A liner is needed round each drive wheel of an indoor robot, to keep dirt and fingers out of the body. Measure from the floor under the axle, and outward from the robot's centreline. The tyre is 170 mm across and lies 255 to 305 mm out; its centre is 85 high, and the wheel can rise 14 mm and drop 17.6. It is already fitted when the liner goes on from outside. The body's side wall has an arch of 93.8 mm radius round centres 75 and 97 high. Its outer face is 310 out at 57 high and 307.5 at 152, where a shoulder starts that slopes in to 277 at 165 high. Below 50 high the wall steps out, and its inner face is about 310 out. The base plate's top is 31 high, with M4 threads 106 ahead and behind, 270 out. A roof lies 212 high. Behind the liner's crown a cover's wall, about 248 out, comes down to 176 high. Inboard of the tyre the wheel's hub is 146 mm across. Loads are only knocks and grit. Two per robot make 1,000 a year.

The liner must follow a wheel that moves up and down, so its arch is higher than wide: 91 mm in radius round centres 75 and 97 mm high. With the wheel fully up, about 3 mm is left over the tyre.

It is moulded in ABS along the axle's direction, with 2.5 mm walls and 1° of draft. On the inboard side a lip turns in to 87 mm radius, 3 mm wide at the sides and 11 mm at the crown. The tyre's radius is 85 mm, so the liner still slides on over the fitted wheel, if that is held near its normal height. The lip has to keep fingers out. An opening as high as the arch, with its upper centre at 97 mm, would stand up to 14 mm off the tyre with the wheel at its normal height. The cover's wall shields only the very top, and about 13 mm would stay open on either side of that. The upper centre of the lip's opening is therefore 89 mm high. That leaves 6 mm at most over the tyre, 7.5 mm beside it down at the base plate, and 4 mm over the hub with the wheel fully up. The tyre then overlaps the lip, and runs 2.5 mm outboard of it. On a lifted robot the wheel hangs and the gap still grows to about 24 mm, so the drives must be off. The outer edge follows the body's wall and shoulder.

Two feet, which reach about 115 mm ahead of and behind the axle, stand on the base plate with 4.5 mm holes for M4 screws. A slide in the mould forms their soles. A 20 mm tab rises from the crown to 0.5 mm under the roof. The shape is the same fore and aft, so one moulding, turned half round, serves both sides.

The model, in build123d:

```python
"""Fender. Drawn for the right side."""

import math
from build123d import *

def sin(degrees):
    return math.sin(math.radians(degrees))


def cos(degrees):
    return math.cos(math.radians(degrees))


def tan(degrees):
    return math.tan(math.radians(degrees))


SIDES = (-1, 1)
CLEAR = {3: 3.4, 4: 4.5, 5: 5.5, 6: 6.6, 8: 9}
INSIDE_R = 1.25
BODY_PLAN = (452.5, 310, 140, 1200)
ARCH_Z, ARCH_R, FENDER_WALL, FENDER_Y, FENDER_POST, FENDER_SCREW, FOOT_T = (75, 97), 91, 2.5, 250, 20, (106, 270), 3.2
LIP_Z = 89  # upper centre of the lip's opening: under the arch's, to keep fingers out, yet clear of the hub with the wheel fully up
ROOF_Z = 212
BASE_Z, BASE_T = 23, 8
BASE_TOP = BASE_Z + BASE_T
FENDER_RIM = [(-309, BASE_TOP), (-307, 152), (-276, 166), (-260, 192)]  # y, z: its edge follows the shell's wall and shoulder
UP = (Align.CENTER, Align.CENTER, Align.MIN)


def outline(points):
    """A face through points (u, v) or (u, v, corner radius)."""
    face = Face(Wire.make_polygon([p[:2] for p in points]))
    for p in points:
        if len(p) > 2 and p[2]:
            face = face.fillet_2d(p[2], [face.vertices().sort_by_distance((*p[:2], 0))[0]])
    return face if face.normal_at().Z > 0 else -face


def hull(circles):
    """The outline of a link round its eyes (u, v, radius), taken anticlockwise."""
    pairs = list(zip(circles, circles[1:] + circles[:1]))
    ways = [math.degrees(math.atan2(b[1] - a[1], b[0] - a[0]) - math.acos((a[2] - b[2]) / math.dist(a[:2], b[:2]))) for a, b in pairs]
    on = lambda c, way: (c[0] + c[2] * cos(way), c[1] + c[2] * sin(way))
    edges = []
    for (a, b), way, after in zip(pairs, ways, ways[1:] + ways[:1]):
        edges += [Edge.make_line(on(a, way), on(b, way)), Edge.make_three_point_arc(on(b, way), on(b, way + (after - way) % 360 / 2), on(b, after))]
    return Face(Wire(edges))


def prism(face, z0, z1, plane=Plane.XY, mode=Mode.ADD, draft=0):
    """A sketch extruded from z0 to z1 along a plane's normal; draft narrows it toward z1."""
    sketch = plane.offset(z0) * face
    if not draft:
        return extrude(sketch, z1 - z0, plane.z_dir, mode=mode)
    far = plane.offset(z1) * face.outer_wire().offset_2d(-abs(z1 - z0) * tan(draft), Kind.INTERSECTION)
    return add(Solid.make_loft([sketch.outer_wire(), far], ruled=True), mode=mode)


def cut(face, z0, z1, plane=Plane.XY, draft=0):
    return prism(face, z0, z1, plane, Mode.SUBTRACT, draft)


def hollow(face, z0, z1, plane=Plane.XY, draft=0):
    """A moulded pocket from z0 to its floor at z1, which meets the walls in a radius."""
    with BuildPart() as room:
        prism(face, z0, z1, plane, draft=draft)
        fillet(room.faces().sort_by(Axis(plane.origin, plane.z_dir * (z1 - z0)))[-1].edges(), INSIDE_R)
    return add(room.part, mode=Mode.SUBTRACT)


def notches(part):
    """The edges at which two faces meet in a sharp inside corner."""
    def is_notch(edge):
        normals = [face.normal_at(edge @ 0.5) for face in part.faces() if edge in face.edges()]
        return normals[0].get_angle(normals[-1]) > 45 and part.solid().is_inside(edge @ 0.5 + (normals[0] - normals[-1]) / 10)
    return part.edges().filter_by(is_notch)


def slab(x0, x1, y0, y1, z0, z1, mode=Mode.ADD):
    """A block between limits."""
    with Locations(((x0 + x1) / 2, (y0 + y1) / 2, (z0 + z1) / 2)):
        return Box(abs(x1 - x0), abs(y1 - y0), abs(z1 - z0), mode=mode)


def rod(d, z0, z1, at=((0, 0),), plane=Plane.XY, mode=Mode.ADD, draft=0):
    """Round bosses from z0 to z1 on a plane; d holds at z0, and draft narrows them toward z1."""
    way, length = Rot(0 if z1 > z0 else 180, 0, 0), abs(z1 - z0)
    with Locations(*[plane.location * Pos(u, v, z0) * way for u, v in at]):
        if draft:
            return Cone(d / 2, d / 2 - length * tan(draft), length, align=UP, mode=mode)
        return Cylinder(d / 2, length, align=UP, mode=mode)


def bore(d, z0, z1, at=((0, 0),), plane=Plane.XY, draft=0):
    return rod(d, z0, z1, at, plane, Mode.SUBTRACT, draft)


def arch_outline(grow=0):
    """The wheel arch is a little higher than wide, for the wheel's travel."""
    return hull([(0, z, ARCH_R + grow) for z in ARCH_Z])  # its crown is raised to clear the tyre with the wheel fully up


drilled = True

back, mouth, (x, y) = FENDER_Y + FENDER_WALL, BODY_PLAN[1], FENDER_SCREW
with BuildPart() as fender:
    prism(arch_outline(FENDER_WALL), mouth, FENDER_Y, Plane.XZ, draft=1)
    prism(outline([(-x - 9, BASE_TOP - 9), (x + 9, BASE_TOP - 9), (x + 9, BASE_TOP + FOOT_T), (-x - 9, BASE_TOP + FOOT_T)]), mouth, y - 10, Plane.XZ, draft=1)  # feet
    fillet(notches(fender).group_by(Axis.Z)[-1], INSIDE_R)
    hollow(arch_outline(), mouth, back, Plane.XZ, draft=1)
    cut(hull([(0, z, ARCH_R - 4) for z in (ARCH_Z[0], LIP_Z)]), FENDER_Y, back, Plane.XZ)  # it passes over the tyre
    slab(-FENDER_POST / 2, FENDER_POST / 2, -FENDER_Y, -back, ARCH_Z[1] + ARCH_R, ROOF_Z - 0.5)
    prism(outline([(-240, BASE_TOP), *FENDER_RIM, (FENDER_RIM[-1][0], 220), (-240, 220)]), -120, 120, Plane.YZ, Mode.INTERSECT)
    if drilled:
        bore(CLEAR[4], BASE_TOP, BASE_TOP + FOOT_T, [(s * x, -y) for s in SIDES])

result = fender.part
```
